Between a steering cylinder and a wheel's steering arm, two ball joints have to be held 264.8 mm apart, centre to centre, and the distance must be adjustable by a few millimetres to set the wheels parallel. Each joint has an M24 × 2 male shank whose thread runs from 37 to 94 mm from the ball's centre, and carries a 12 mm thick lock nut, 36 mm across flats. The link pushes and pulls with up to 26 kN, in mud and stones; 20 are needed a year.

The shanks are male, so the link is a bar with a thread in each end: S355 hexagon, 36 mm across flats, sawn to 152 mm and tapped M24 × 2. The hexagon needs no milled flats, and the spanner for the lock nuts fits it too.

At 152 mm each end lies 56.4 mm from its ball centre. That puts 37.6 mm of thread in the bar, over one and a half diameters. Behind the lock nut 7.4 mm of thread stays free for shortening. The threads are 48 mm deep, so the shanks don't bottom first.

The weakest section is the hexagon round the thread: 1,122 − 452 = 670 mm², or 39 MPa at 26 kN.

Both threads are right-handed. To adjust, one joint is unbolted and turned; half a turn is 1 mm.

The model, in build123d:

```python
"""Tie rod."""

import collections
import math
from build123d import *

UP = (0, 0, 1)
DOWN = (0, 0, -1)
CUT = Mode.SUBTRACT
BOTH = (-1, 1)


def sin(degrees):
    return math.sin(math.radians(degrees))


def cos(degrees):
    return math.cos(math.radians(degrees))


def polar(radius, degrees, centre=(0, 0)):
    return centre[0] + radius * cos(degrees), centre[1] + radius * sin(degrees)


def circle_of(diameter, count, start=0):
    return [polar(diameter / 2, start + 360 * k / count) for k in range(count)]


PITCH = {3: 0.5, 6: 1, 8: 1.25, 10: 1.5, 12: 1.75, 16: 2, 20: 2.5}
TIE_BAR, TIE_FLATS = 152, 36
RodEnd = collections.namedtuple("RodEnd", "size pitch bore ball ball_w eye eye_w shoulder reach")
ROD_END = RodEnd(24, 2, 25, 42.9, 31, 60, 22, 37, 94)  # ISO 12240-4 K25; its thread runs from shoulder to reach


def outline(points):
    """A sketch through corners (x, y), or (x, y, radius) where they are rounded."""
    with BuildSketch() as sketch:
        Polygon(*(p[:2] for p in points), align=None)
        for radius in sorted({p[2] for p in points if p[2:]}):
            fillet([v for v in sketch.vertices() if any(p[2:] == (radius,) and math.dist((v.X, v.Y), p[:2]) < 1e-4 for p in points)], radius)
    return sketch.sketch


def plate(points, thickness, z=0, mode=Mode.ADD):
    extrude(Pos(0, 0, z) * outline(points), thickness, dir=UP, mode=mode)


def rods(diameter, length, points, along=UP, mode=Mode.ADD):
    add([Solid.make_cylinder(diameter / 2, length, Plane(Vector(p), z_dir=along)) for p in points], mode=mode)


def tapped(size, depth, points, along=DOWN, pitch=None):
    """Blind tapped holes, drilled three pitches deeper."""
    pitch = pitch or PITCH[size]
    rods(size - pitch, depth + 3 * pitch, points, along, CUT)
    rods(size, depth, points, along, CUT)


def hexagon(flats, height, z=0, mode=Mode.ADD):
    plate(circle_of(flats / cos(30), 6), height, z, mode)


with BuildPart() as bar:
    hexagon(TIE_FLATS, TIE_BAR, -TIE_BAR / 2)
    for end in BOTH:
        tapped(ROD_END.size, 48, [(0, 0, end * TIE_BAR / 2)], (0, 0, -end), ROD_END.pitch)

result = bar.part
```
